Inside a robot's base, a cable loom about 14 mm thick drops through the hollow first joint. It must be held below the joint, because it twists above that point. A small circuit board needs a place nearby.

Datum: the underside of a level steel plate, and the joint axis that passes through it. The plate slides 1.5 mm forward or back to tighten a belt, and takes the motor along; the threads and the motor are placed below as they lie at mid-travel.

- Fixing: two M4 threads in the plate, 38 mm in front of the axis and 14 mm to either side, reached from below.
- Loom: held by a cable tie about 72 mm below the plate, its centre within 8 mm of the axis.
- Board: 30 × 46 mm, upright, on two M3 screws 36 mm apart with 5 mm spacers, on the side away from the loom.
- Behind the axis, a motor's flat side stands 16.5 mm away.
- Load: only the loom's pull and twist, and the board's weight.
- Dry air; 600 pieces a year.

Two jobs and one fixing face suggest one angle: a foot under the plate and a leg hanging down between loom and board. It is laser cut from 3 mm DC01, bent once at a 3 mm inner radius and zinc plated.

The leg is 64 mm wide, so the board lies wholly on one half of it. Its M3 threads are cut straight into the sheet; 3 mm gives six turns. The one nearer the bend lies well clear of it.

The leg ends in a tongue 10 mm wide, waisted to 7 mm at 72 mm from the plate. A tie pulled tight there can't slide off as the loom twists. The leg's loom side lies 13 mm in front of the axis, so a 14 mm bundle tied against it runs about 6 mm off the axis, and 7.5 mm when the plate has slid fully forward. Both are within the 8 mm.

The foot reaches 29 mm from the leg, with two 4.5 mm holes. Its outer corners are cut off.

The model, in OpenSCAD:

```openscad
// Base bracket.
//
// It is drawn upside down: the foot's face against the plate lies on z = 0, and z points down.
// x points forward from the leg's board side, which lies 16 mm in front of the joint axis.

$fn = 96;
eps = 0.5;

CLEAR_4 = 4.5;

BASE_BRACKET_X = 16;
BASE_BRACKET_T = 3;
A1_PLATE_TAPS = [for (y = [-14, 14]) [BASE_BRACKET_X + 22, y]];

// A bracket bent once, at an inner radius of its thickness. The foot (x, y) lies toward +x; the leg (y, z) stands with its inner face on x = 0.
module angle(t, half, foot, leg) {
    // bend
    translate([t, 0, 2 * t])
        rotate([90, 0, 0])
            linear_extrude(2 * half, center = true)
                intersection() {
                    difference() {
                        circle(2 * t);
                        circle(t);
                    }
                    translate([-2 * t, -2 * t]) square(2 * t);
                }

    // foot
    linear_extrude(t)
        polygon(concat([[t, -half]], foot, [[t, half]]));

    // leg
    translate([-t, 0, 0])
        rotate([90, 0, 90])
            linear_extrude(t)
                polygon(concat([[-half, 2 * t]], leg, [[half, 2 * t]]));
}

// The end of a leg, waisted at z for a cable tie.
function tie_tongue(z) =
    let (side = [[5, z - 3], [3.5, z - 2], [3.5, z + 2], [5, z + 3], [5, z + 4], [4, z + 5]])
    concat([for (p = side) [-p[0], p[1]]],
           [for (i = [len(side) - 1 : -1 : 0]) side[i]]);

BASE_TIE = 72;
BASE_BRACKET_HALF = 32;
BASE_BRACKET_FOOT = [[20, -32], [29, -20], [29, 20], [20, 32]];
BASE_BRACKET_LEG = concat([[-32, 60], [-5, 64]], tie_tongue(BASE_TIE), [[5, 64], [32, 60]]);
BOARD_SPOT = [16, 36];
BOARD_HOLES = [[0, -18], [0, 18]];
BOARD_TAP_D = 3;

difference() {
    angle(BASE_BRACKET_T, BASE_BRACKET_HALF, BASE_BRACKET_FOOT, BASE_BRACKET_LEG);

    for (spot = A1_PLATE_TAPS)
        translate([spot[0] - BASE_BRACKET_X, spot[1], -eps])
            cylinder(d = CLEAR_4, h = BASE_BRACKET_T + 2 * eps);

    for (hole = BOARD_HOLES)
        translate([-BASE_BRACKET_T - eps, BOARD_SPOT[0] + hole[0], BOARD_SPOT[1] + hole[1]])
            rotate([90, 0, 90])
                cylinder(d = BOARD_TAP_D, h = BASE_BRACKET_T + 2 * eps);
}
```
